- Closes a 230 V terminal box on a vacuum pump. Water can drip on it from cold pipes above.
- Box: a channel 44 mm wide, 74 mm high and 39 mm deep, open in front and at both ends. Datum: its back face, mid-height.
- Fixing holes: one in each side wall, 31 mm from the back at mid-height, for 2.9 mm tapping screws.
- On one side wall a cable gland, 22 mm across, sits 17 mm from the back and 21 mm above the middle. An earth screw with an 8 mm head sits 20 mm from the back and 21 mm below the middle.
- It must come off without disturbing the gland, and only with a tool.
- Near a hot boiler: no plastic.
- 300 a year.

Drips decide the shape: the cover laps over the box at the top, bottom and sides. Only small reliefs at the front corners, where the bends meet, stay open. It is cut by laser from 1.2 mm stainless sheet and bent up, which needs no special tool.

The two ends run the full depth to the box's back face and close the open channel at top and bottom. They are wider than the box, 47 mm against 44, so water falls clear of its side walls.

Along the sides, the lips are only 9 mm deep. They overlap the box by 6 mm and stop about 5 mm short of the gland. At mid-height an 18 mm tab on each side reaches further back, to 26 mm, and takes the screw in a 3.4 mm hole. It fits between the gland and the earth screw.

There is 0.3 mm of play on each side, so the cover slides on over bends that vary a little.

The model, in CadQuery:

```python
"""Terminal cover."""

import cadquery as cq

SHEET = 1.21
BEND_R = 1.6
PLAY = 0.1
BOX_W = 44
BOX_H = 74
BOX_DEPTH = 39
COVER_X = 31
COVER_TAB = 18
COVER_PLAY, COVER_LIP = 0.3, 9

COVER_FRONT = BOX_DEPTH + BEND_R + SHEET
COVER_HALF = BOX_W / 2 + COVER_PLAY + SHEET
COVER_END = BOX_H / 2 + COVER_PLAY + SHEET
TAB_BACK = COVER_X - 5
COVER_W = 2 * (COVER_HALF - BEND_R - SHEET - PLAY)
COVER_H = 2 * (COVER_END - BEND_R - SHEET - PLAY)
EAVE = BOX_DEPTH - 1


def channel(plane, back, half, width):
    """A sheet bent into a U that opens towards -X, centred on the plane."""
    bend = COVER_FRONT - BEND_R - SHEET
    side = half - BEND_R - SHEET
    inner_front, inner_half = COVER_FRONT - SHEET, half - SHEET
    return (
        cq.Workplane(plane)
        .moveTo(back, -half)
        .lineTo(bend, -half)
        .tangentArcPoint((COVER_FRONT, -side), relative=False)
        .lineTo(COVER_FRONT, side)
        .tangentArcPoint((bend, half), relative=False)
        .lineTo(back, half)
        .lineTo(back, inner_half)
        .lineTo(bend, inner_half)
        .tangentArcPoint((inner_front, side), relative=False)
        .lineTo(inner_front, -side)
        .tangentArcPoint((bend, -inner_half), relative=False)
        .lineTo(back, -inner_half)
        .close()
        .extrude(width / 2, both=True)
    )


ends = channel("XZ", 0, COVER_END, COVER_W)
lips = channel("XY", COVER_FRONT - COVER_LIP, COVER_HALF, COVER_H)
tabs = channel("XY", TAB_BACK, COVER_HALF, COVER_TAB)
part = ends.union(lips).union(tabs)

for side in (-1, 1):
    part = part.union(
        cq.Workplane("XY")
        .box(EAVE, 2 * COVER_HALF, SHEET)
        .translate((EAVE / 2, 0, side * (COVER_END - SHEET / 2)))
    )

screw_holes = (
    cq.Workplane("XZ")
    .center(COVER_X, 0)
    .circle(3.4 / 2)
    .extrude(COVER_HALF + 1, both=True)
)

result = part.cut(screw_holes)
```
